Two lead-acid blocks stand one behind the other in a moulded pack, and each needs a support that keeps it from knocking about when the pack is carried or pushed into its bay.

- Case: 104 by 144 inside at its mouth, narrowing by 1 degree on every side. The supports sit 53 to 61 and 88 to 96 deep.
- Battery: 60 by 134 in that section, 1.35 kg, its middle 17 to one side of the case's middle. The support stays on it when it is taken out.
- Tabs stand 6 out of the battery toward the wider gap, outside the supports' depth.
- Leads of up to 3 mm run past in that gap, between 25 and 43 from the case's middle.
- No metal near the tabs.
- 800 a year, one design for both places.

The case narrows with depth, so a rigid support would fit at one place only. Foam fits at both. At 102 by 142 it just fills the case at the shallower place and is squeezed by about 1.3 in all at the deeper one, which also stops rattle.

The battery's opening is its own size, 60 by 134, set 17 off the middle. That leaves a 4 mm frame on three sides and a broader block toward the leads. A window 24 by 122 lets the leads through, with 9 mm of foam between it and the battery and 5 at the case.

It is 8 thick throughout, so one stroke of a steel-rule die cuts outline and both openings. Glued round the battery, it comes out with it. Foam also insulates, which matters beside bare tabs.

The model, in CadQuery:

```python
"""Battery cradle."""

import cadquery as cq

PACK_WIDTH = 110
PACK_HEIGHT = 150
PACK_WALL = 3
BATTERY, BATTERY_Y = (60, 134, 67), -17  # 12 V 3.4 Ah block, on end
CRADLE = 8


def make_battery_cradle():
    cradle = (
        cq.Workplane("XY")
        .rect(PACK_WIDTH - 2 * PACK_WALL - 2, PACK_HEIGHT - 2 * PACK_WALL - 2)
        .extrude(CRADLE)
        .edges("|Z")
        .fillet(2)
    )
    battery = cq.Workplane("XY").center(BATTERY_Y, 0).rect(*BATTERY[:2]).extrude(CRADLE)
    window = (
        cq.Workplane("XY")
        .center(34, 0)
        .rect(24, 122)
        .extrude(CRADLE)
        .edges("|Z")
        .fillet(4)
    )
    return cradle.cut(battery).cut(window)


result = make_battery_cradle()
```
